The jaws of an air nipper pivot on a steel pin that crosses two aluminium cheeks. Each cut pushes the pin forwards with up to 750 N, shared by both cheeks, every ten seconds. This part keeps the pin from wearing the aluminium; each nipper takes two, so 2,400 are needed a year.

- Pin: 4.96 mm shank, 21.1 mm long between its 10 mm head and the shoulder on which its washer seats.
- Cheek: an 8 mm hole, 3.45 mm long, from a flat seat to the slot in which the blades move. Its mouth at the seat has a 0.3 mm chamfer. Hard anodising narrows the hole slightly. Nothing may stand into the slot.
- The seats of the two cheeks are 19 mm apart, each at the bottom of an 11 mm recess.
- The pin must keep about 0.1 mm of end play, so that tightening its nut doesn't pinch the cheeks onto the blades.

Each cheek takes 375 N. A plain hole would let the pin hammer directly on aluminium, so the bush is 42CrMo4, turned and reamed in one chucking from pre-hardened bar, with its seat ground and a black finish.

The end play sets the flange. Two flanges of 1 mm on seats 19 mm apart make 21 mm, and the pin's 21.1 mm leaves the 0.1 mm asked for. At 10 mm across, the flange matches the pin's head and fits the recess.

The body is 8.02 mm across, a press fit that the anodising tightens. It is 3.3 mm long, so it ends 0.15 mm short of the blade slot. Its 0.5 mm front taper and the 0.3 mm chamfer at the hole's mouth carry nothing, so the remaining 2.5 mm spreads the load on the cheek to 375 / (8 × 2.5) = 19 MPa. A small taper at the front starts it in the hole, and the 5 mm bore is chamfered at both ends.

The model, in FreeCAD:

```python
"""Cheek bush."""

import FreeCAD as App
import Part
from FreeCAD import Vector

BREAK = 0.5  # length of the body's front taper
PIVOT = 5
SEAM = 0.3
BUSH, BUSH_LENGTH, BUSH_FLANGE, BUSH_PRESS = 8, 3.3, 1, 0.02  # anodising adds 0.025 to the press
PIN_HEAD = 10


def half_section(*points):
    """Half section of a piece that is turned about x, from (x, radius) corners."""
    corners = [Vector(x, radius, 0) for x, radius in points]
    return Part.Face(Part.makePolygon(corners + corners[:1]))


def rims(part, diameter):
    """The circular edges of that diameter."""
    return [e for e in part.Edges
            if isinstance(e.Curve, Part.Circle) and abs(2 * e.Curve.Radius - diameter) < 1e-4]


outside = (BUSH + BUSH_PRESS) / 2
section = half_section((-BUSH_FLANGE, PIVOT / 2), (-BUSH_FLANGE, PIN_HEAD / 2), (0, PIN_HEAD / 2), (0, outside),
                       (BUSH_LENGTH - BREAK, outside), (BUSH_LENGTH, outside - SEAM), (BUSH_LENGTH, PIVOT / 2))
bush = section.revolve(Vector(0, 0, 0), Vector(1, 0, 0), 360)
bush = bush.makeChamfer(SEAM, rims(bush, PIVOT))

result = bush
Part.show(result)
```
